Two friction hinges hold an instrument's lid at any angle, each with 3 N m, and their fixed leaves sit on a rear wall of 1.5 mm steel sheet that needs backing from inside. The backing must lead this torque into the housing's side walls, whose inner faces are 257 mm apart and turn into the rear wall with a 2 mm inside radius. On a line 15 mm below the underside of the deck, M6 screws come through leaf and sheet at ±47 and ±83 mm from the centreline and reach 7.5 mm further in, and a lid stop is welded on at the middle; nuts under the deck leave 14 mm of depth in front of the rear wall. The place is dry and closed, and 300 are needed yearly.

The sheet alone would give an M6 screw one and a half turns of thread, and would flex each time the lid moves. A bar behind it solves both. It is sawn from 20 x 8 mm flat steel, drilled and tapped, then welded in and painted with the housing. S235 welds readily to the sheet.

With 8 mm of thickness the screws find thread over their full 7.5 mm and do not stick out. The bar also stays 6 mm clear of the nuts in front of it. Its 20 mm height leaves 5 mm to the deck above.

It runs the full 257 mm from wall to wall, so each side wall takes 3 N m and the rear sheet is not left to carry the torque.

The ends are cut at 15°, which makes the face against the rear wall 2.1 mm shorter at each end. A square end would ride up on the 2 mm bends, and the bar would not lie flat.

The part in FreeCAD (millimetres):

```python
"""Deck bar. Its bevelled ends clear the bends of the sides.

Drawn lying down: z = 0 is the face against the rear wall, z points forward into the housing, and y = 0 is the line of the screws.
"""

from math import radians, tan

import FreeCAD as App
import Part
from FreeCAD import Vector

T = 1.5
WIDTH = 260
BASE_T = 8
HINGE_X = 65
HINGE_PITCH = 36
HINGE_BAR_W = 20
BAR_BEVEL = 15

HINGE_SCREWS = [side * x for x in (HINGE_X - HINGE_PITCH / 2, HINGE_X + HINGE_PITCH / 2) for side in (-1, 1)]

length = WIDTH - 2 * T
bevel = BAR_BEVEL

top_x = length / 2
bottom_x = top_x - BASE_T * tan(radians(bevel))
y = -HINGE_BAR_W / 2
profile = Part.makePolygon([
    Vector(-bottom_x, y, 0),
    Vector(bottom_x, y, 0),
    Vector(top_x, y, BASE_T),
    Vector(-top_x, y, BASE_T),
    Vector(-bottom_x, y, 0),
])
bar = Part.Face(profile).extrude(Vector(0, HINGE_BAR_W, 0))
bar = bar.cut([Part.makeCylinder(6 / 2, BASE_T, Vector(x, 0, 0)) for x in HINGE_SCREWS])

result = bar
Part.show(result)
```
